A drone's satellite receiver stands on a thin mast, away from the power leads. This part joins the mast to the roof cover.

Datum: the cover's flat outer face, on the mast's axis.

- Mast: a 4 mm carbon rod, upright.
- Fixing: four M3 screws come up through the cover on a 21 mm circle and reach 3.4 mm above the datum.
- Load: receiver and head plate, about 50 g, centred 100 mm up. At 2 g that is 1 N and 0.1 N m.
- Rain must not enter round the mast or its screws.
- 60 a year.

With only 0.1 N m to carry, the screws and the grip on the rod set the sizes. The part is round, so I turn it from 6061 bar and tap the four holes in a jig.

The flange is 30 mm across, which leaves 3 mm of metal outside each M3 thread. It is 4.5 mm thick, so the screws' 3.4 mm stays inside it. Its flat underside is bedded in sealant on the cover, and since the threads run right through, the screws carry a sealing patch.

A 9 mm boss rises 12 mm above the flange. Its 4.1 mm bore is as deep, three rod diameters, and leaves a thin gap for adhesive. The boss widens to 11 mm at its foot, where the bending is greatest, and still clears the threads.

The model, in build123d:

```python
"""Mast base. It is bedded in sealant on the cover"""

from math import cos, radians, sin
from build123d import *

MAST_BASE_D = 30
MAST_BASE_T = 4.5
MAST_PCD = 21
MAST_BOSS_D = 9
MAST_D = 4
MAST_GRIP = 12


def ring(pcd, count=4, start=45):
    return [(pcd / 2 * cos(radians(start + 360 * k / count)), pcd / 2 * sin(radians(start + 360 * k / count))) for k in range(count)]


def level(z):
    return Plane.XY.offset(z)


def outline(corners):
    """A polygon; a third number rounds that corner."""
    with BuildSketch() as sketch:
        Polygon(*[corner[:2] for corner in corners], align=None)
        for x, y, radius in [corner for corner in corners if len(corner) == 3]:
            fillet(sketch.vertices().sort_by_distance((x, y, 0))[0], radius)
    return sketch.sketch


def discs(spots, d):
    with BuildSketch() as sketch:
        with Locations(*spots):
            Circle(d / 2)
    return sketch.sketch


def boss(plane, sketch, height, mode=Mode.ADD):
    extrude(plane * sketch, height, dir=plane.z_dir, mode=mode)


def pocket(plane, sketch, depth):
    boss(plane, sketch, -depth, Mode.SUBTRACT)


def drill(plane, spots, d, depth):
    pocket(plane, discs(spots, d), depth)


def lathe(profile, axis=Axis.Z, mode=Mode.ADD):
    """Revolves (diameter, place along the axis) pairs."""
    plane = Plane.XZ if axis == Axis.Z else Plane((0, 0, 0), (0, 1, 0), (0, 0, -1))
    revolve(plane * outline([(d / 2, *rest) for d, *rest in profile]), axis, mode=mode)


def mast_profile(d, flange):
    top = flange + MAST_GRIP
    return [(0, 0), (d, 0), (d, flange - 1), (d - 2, flange), (MAST_BOSS_D + 2, flange), (MAST_BOSS_D, flange + 1), (MAST_BOSS_D, top - 1), (MAST_BOSS_D - 2, top), (0, top)]


MAST_BASE = mast_profile(MAST_BASE_D, MAST_BASE_T)

with BuildPart() as part:
    lathe(MAST_BASE)
    drill(level(MAST_BASE_T + MAST_GRIP), [(0, 0)], MAST_D + 0.1, MAST_GRIP)
    drill(level(MAST_BASE_T), ring(MAST_PCD), 3, MAST_BASE_T)

result = part.part
```
